- Covers a belt drive on the side of a robot's wrist. Each robot has one on both sides, and a single design should serve: 600 a year.
- Datum: the wrist's tilt axis, on the machined side face.
- The face is a long oval: ends of 71 mm radius about the datum and about a point 290 mm behind it. The flat rim is 12 mm wide.
- M4 threads lie 65 mm above and below the centre line at 0, 145 and 290 mm back, and one at each tip, 6 mm from the edge.
- Pulleys and belt stand up to 18 mm out of the face. One pulley is at the datum, the other 185 mm back on one side and 265 on the other.
- A 0.8 mm gasket lies between. IP54.
- It may stand out 35 mm at most, as the wrist enters narrow hatches.

Two belts of different length under one pattern: the cover follows the whole oval, 432 x 142 mm, and so suits both sides. A pressed or die-cast cover would need a costly tool for 600 pieces a year. I sand-cast it in A356 over a core and machine only the gasket face and the screw holes.

It stands 25 mm high with a 5 mm roof. The inside is then 20 mm deep, and with the gasket the belt drive has almost 3 mm to spare.

The flange is 6 mm thick, to stay straight over the 145 mm between screws and press the gasket evenly. Heads are countersunk so that nothing catches in a hatch. The raised part is set in by 12 mm, which leaves about 1 mm beside the 9 mm countersinks. Its upper edge is bevelled by 7 mm and rounded, for the same reason.

CAD program (CadQuery, mm):

```python
"""Oval cover. The origin lies on the tilt axis in the cover's gasket face, 0.8 mm outside the wrist's side face; z points outward, and the oval runs back along -x."""

from math import radians, tan
import cadquery as cq

DRAFT = 1.2  # degrees, on all sand castings
CLEAR = {4: 4.5}
OVAL_R = 71
OVAL_LENGTH = 290
COVER_FLANGE, COVER_HEIGHT, COVER_WALL, COVER_BEVEL, OVAL_RIM = 6, 25, 5, 7, 12
OVAL_SCREWS = [(x, way * (OVAL_R - 6)) for x in (-OVAL_LENGTH, -OVAL_LENGTH / 2, 0) for way in (-1, 1)] + [(OVAL_R - 6, 0), (6 - OVAL_LENGTH - OVAL_R, 0)]


def oval(inset=0):
    r = OVAL_R - inset
    return cq.Sketch().rect(OVAL_LENGTH + 2 * r, 2 * r).vertices().fillet(r - 0.5)


def drafted(inset, level, depth):
    """An oval at `level`, extruded upward with draft. The outline is true at the far end."""
    flare = depth * tan(radians(DRAFT))
    return (
        cq.Workplane("XY", origin=(-OVAL_LENGTH / 2, 0, level))
        .placeSketch(oval(inset - flare))
        .extrude(depth, taper=DRAFT)
    )


flange = drafted(0, 0, COVER_FLANGE).faces(">Z").edges().fillet(1)

dome = (
    drafted(OVAL_RIM, COVER_FLANGE - 1, COVER_HEIGHT - COVER_FLANGE + 1)
    .faces(">Z").edges().chamfer(COVER_BEVEL)
    .faces(">Z").edges().fillet(3)
)

room = (
    drafted(OVAL_RIM + COVER_WALL, 0, COVER_HEIGHT - COVER_WALL)
    .faces(">Z").edges().fillet(COVER_BEVEL)
)

result = (
    flange.union(dome)
    .cut(room)
    .copyWorkplane(cq.Workplane("XY", origin=(0, 0, COVER_FLANGE)))
    .pushPoints(OVAL_SCREWS)
    .cskHole(CLEAR[4], 9, 90)
)
```
